Welding wire leaves its spool stand through a steel horn, which swivels as the robot moves. Wire and horn are live, the stand's bracket is earthed, and this piece stands between them.

Along the horn's vertical stem, from the underside of its shoulder downward:
- stem 11.9 mm across, shoulder 18 mm across;
- a retaining clip, 18.5 mm across, starts at 32.3 mm;
- bracket: a 6 mm plate with a 20.4 mm hole, its top 10 mm below the shoulder, open above and below.

The horn must turn freely by hand pull of the conduit, without grease, in metal dust. At least 5 mm must separate live metal from the earthed bracket and anything fixed to it, measured along surfaces. The load is the conduit's light side pull. 1,000 a year.

The piece is both bearing and insulator. Acetal does both: it slides dry on steel and doesn't conduct. It is turned from rod, since the form is round and 1,000 a year doesn't call for a mould.

A 12 mm bore gives the stem 0.1 mm of play. The bush is 32 mm long, so 0.3 mm of end play remains above the clip and the horn can't bind.

The flange is 30 mm across and 10 mm thick. From the horn's shoulder to the bracket the surface path is 6 mm outward and 10 mm down. Below the plate the body is threaded M20 x 1.5 for a thin 5 mm nut, which leaves 11 mm of plastic between nut and clip. The thread starts 2 mm inside the plate's thickness, so the nut can draw the flange down tight. The edges have 1 mm chamfers.

The model, in build123d:

```python
"""Outlet bush."""

import math
from collections import namedtuple
from build123d import *

EDGE = 0.5  # default chamfer of a turned piece; this bush sets its own, 1 mm
HORN_STEM = 12
BUSH_L = 32
BUSH_FLANGE_T = 10
BUSH_THREAD = 20
Turned = namedtuple("Turned", "outside inside edge", defaults=[(), EDGE])
OUTLET_BUSH = Turned([(BUSH_THREAD, -BUSH_L, -BUSH_FLANGE_T), (30, -BUSH_FLANGE_T, 0)], [(HORN_STEM, -BUSH_L, 0)], 1)


def polygon(points):
    return Face(Wire.make_polygon([Vector(p) for p in points]))


def lathe(profile, place=Pos(), mode=Mode.ADD):
    """Revolves a closed profile of (across, z) about the z of a place."""
    add(place * Solid.revolve(polygon([(d / 2, 0, z) for d, z in profile]), 360, Axis.Z), mode=mode)


def contour(steps, side, edge):
    """The points (across, z) of a stepped outside (side 1) or inside (side -1), with its proud corners broken."""
    points = []
    for k, (across, z0, z1) in enumerate(steps):
        low, high = (min(edge, side * (across - steps[n][0]) / 2) if 0 <= n < len(steps) else edge for n in (k - 1, k + 1))
        points += [(across - 2 * side * low, z0), (across, z0 + low)] if low > 0 else [(across, z0)]
        points += [(across, z1 - high), (across - 2 * side * high, z1)] if high > 0 else [(across, z1)]
    return [p for p, q in zip(points, points[1:] + [(0, 0)]) if math.dist(p, q) > 1e-6]


def turned(shape):
    inside = contour(shape.inside, -1, shape.edge) if shape.inside else [(0, shape.outside[0][1]), (0, shape.outside[-1][2])]
    lathe(contour(shape.outside, 1, shape.edge) + inside[::-1])


with BuildPart() as piece:
    turned(OUTLET_BUSH)

result = piece.part
```
